Inside a hollow spindle that turns at 87 rpm, a small magnetic switch watches how far a sprung probe holder has been pushed up. Measured down from a shoulder where the bore narrows from 16 to 12 mm, the switch (M5 x 0.5, 25 mm long) must have its sensing face at 23 mm and its rear end in the 12 mm bore; a coil spring, 15 mm outside with 1.2 mm wire, surrounds it and pushes toward the shoulder with 8 to 20 N. A 3 mm cable with its plug already fitted has to pass beside the switch. One seat per machine, two a year.

The spring already pushes against the shoulder, so the seat needs no fastening: it is a disc trapped between the two, 15.9 mm in diameter and 6 mm thick, milled from aluminium bar.

The switch screws into an M5 x 0.5 thread through the full thickness. That gives twelve turns of grip and lets the sensing face be set to 23 mm. Thread locker then keeps it there while the spindle turns.

Switch and cable must share the 12 mm bore, so the thread sits 3.3 mm off centre. The switch then reaches 5.8 mm from the axis, inside both the bore's 6 mm and the spring's 6.3 mm.

On the other side a 4 mm slot, open at the rim, lets the cable slip in sideways, because its plug would not pass a hole. The slot ends 1.5 mm from the thread. The spring still bears on the rest of the rim.

CAD program (build123d, mm):

```python
"""Switch seat. The spring bears on its face at z = 0; its face at z = 6 lies on the shoulder from which the brief measures down."""

from typing import NamedTuple
from build123d import *

socket_bore = 16
switch_seat_h = 6
float_switch_x = 3.3
lead_slot_x = -2.7
lead_slot_w = 4
DOWN = (0, 0, -1)
STANDING = (Align.CENTER, Align.CENTER, Align.MIN)
PITCH = {3: 0.5, 4: 0.7, 5: 0.8, 6: 1, 8: 1.25, 10: 1.5, 12: 1.75}
CLEARANCE = {3: 3.4, 4: 4.5, 5: 5.5, 6: 6.6, 8: 9, 10: 11, 12: 13}
COUNTERBORE = {4: 8, 6: 11}
COUNTERSINK = 2.24  # head of ISO 10642, in screw diameters


class Holes(NamedTuple):
    """Like holes that enter at places and run along way. d is the screw's size, or the hole's if it is drilled or reamed.
    seat is how deep the screw's head is sunk, or the lead-in of a reamed or tapped hole."""

    kind: str  # drilled, reamed, tapped, clearance, countersunk or counterbored
    d: float
    depth: float
    places: list
    way: tuple = DOWN
    blind: bool = False
    seat: float = 0
    pitch: float = 0


def mouth_of(h):
    return (COUNTERSINK * h.d if h.kind == "countersunk" else h.d) + 2 * h.seat


def has_cone(h):
    return h.kind == "countersunk" or h.kind in ("reamed", "tapped") and h.seat > 0


def facing(place, way):
    """A location whose z points along way."""
    return Location(Plane(place, z_dir=way))


def cut_holes(*groups):
    """Takes the holes out of the part that is being built."""
    for h in groups:
        with Locations(*[facing(p, h.way) for p in h.places]):
            d = CLEARANCE[h.d] if h.kind in ("clearance", "countersunk", "counterbored") else h.d
            Cylinder(d / 2, h.depth, align=STANDING, mode=Mode.SUBTRACT)
            if h.kind == "tapped" and h.blind:
                pitch = h.pitch or PITCH[h.d]
                Cylinder(round(h.d - pitch + 0.01, 1) / 2, h.depth + 3 * pitch, align=STANDING, mode=Mode.SUBTRACT)
            elif h.kind == "reamed" and h.blind:
                Cylinder((h.d - 0.2) / 2, h.depth + 1, align=STANDING, mode=Mode.SUBTRACT)
            elif h.kind == "counterbored":
                Cylinder(COUNTERBORE[h.d] / 2, h.seat, align=STANDING, mode=Mode.SUBTRACT)
            if has_cone(h):
                Cone(mouth_of(h) / 2, d / 2, (mouth_of(h) - d) / 2, align=STANDING, mode=Mode.SUBTRACT)


switch_seat_d = socket_bore - 0.1
float_switch_tap = Holes("tapped", 5, switch_seat_h, [(float_switch_x, 0, switch_seat_h)], pitch=0.5)

with BuildPart() as seat:
    with BuildSketch():
        Circle(switch_seat_d / 2)
        SlotArc(Edge.make_line((-switch_seat_d, 0), (lead_slot_x, 0)), lead_slot_w, mode=Mode.SUBTRACT)
    extrude(amount=switch_seat_h)
    cut_holes(float_switch_tap)

result = seat.part
```
